- Holds one optic upright on the flat bench of a spectrophotometer.
- The optic's centre is 38 mm above the bench, which can be tapped M3 wherever the mount needs it.
- Four mounts take a round mirror or plate, 25 mm across and 2 to 5 mm thick. One of these plates lets a 7 mm beam through at 45 degrees.
- The other two take a 0.2 mm slit foil, up to 30 mm wide, which stands on the bench and lies flat on the mount's front.
- A fitter turns and tilts the mirrors by about a degree with a driver from above; then they must stay put.
- A cover leaves 66 mm of height.
- Load: the optic's own weight, and knocks in transport.
- 6,000 a year, all alike.

Six thousand identical brackets justify a constant section: 60 x 20 x 5 mm aluminium angle, sawn into 30 mm lengths and anodised black. Only the seat, the hole behind it and the foot's holes remain to be machined.

The seat is 25.2 mm across and 1 mm deep, centred 38 mm up. Behind it a 21 mm hole leaves a 2.1 mm ledge to bond the optic to. At 45 degrees that hole still passes 21 cos 45° - 4 sin 45° = 12 mm, enough for the 7 mm beam. The flat front round the seat takes a slit foil.

Two 3.4 mm holes, 18 mm apart, hold the foot. Their play lets the mount turn 0.2 / 9 rad, or 1.3 degrees, each way. Two M3 threads, 4 mm before and behind the line of those holes, take jack screws that tilt the mount against its fixing screws. All four are reached from above.

The part in CadQuery (millimetres):

```python
"""Optic mount. A length of angle with a seat for one bonded optic; it is turned within the play of its screws, and tilted against them by two jack screws."""

import cadquery as cq

CLEAR = {2: 2.4, 3: 3.4, 4: 4.5}
RIM_Z = 50
CHASSIS_T = 3
DECK = RIM_Z + CHASSIS_T
BEAM_Z = 99
BENCH_T = 8
BENCH_Z = DECK + BENCH_T
BEAM_H = BEAM_Z - BENCH_Z
OPTIC_D = 25
SEAT = 1
SEAT_PLAY = 0.2
MOUNT_H, MOUNT_FOOT, MOUNT_T, MOUNT_RIM, MOUNT_BORE = 60, 20, 5, 2.5, 21
MOUNT_HOLES = [(-12, -9), (-12, 9)]
MOUNT_JACKS = [(-16, 0), (-8, 0)]
SEATED = cq.Workplane("YZ", origin=(0, 0, BEAM_H))
BASE = cq.Workplane("XY")

d = OPTIC_D

half = d / 2 + MOUNT_RIM
mount = (
    cq.Workplane("XZ")
    .polyline(
        [
            (SEAT, 0),
            (SEAT, MOUNT_H),
            (SEAT - MOUNT_T, MOUNT_H),
            (SEAT - MOUNT_T, MOUNT_T),
            (SEAT - MOUNT_FOOT, MOUNT_T),
            (SEAT - MOUNT_FOOT, 0),
        ]
    )
    .close()
    .extrude(half, both=True)
    .copyWorkplane(SEATED)
    .circle((d + SEAT_PLAY) / 2)
    .cutBlind(SEAT)
    .copyWorkplane(SEATED)
    .circle(MOUNT_BORE / 2)
    .cutBlind(-MOUNT_T)
    .copyWorkplane(BASE)
    .pushPoints(MOUNT_HOLES)
    .circle(CLEAR[3] / 2)
    .cutBlind(MOUNT_T)
    .copyWorkplane(BASE)
    .pushPoints(MOUNT_JACKS)
    .circle(3 / 2)
    .cutBlind(MOUNT_T)
)

result = mount
```
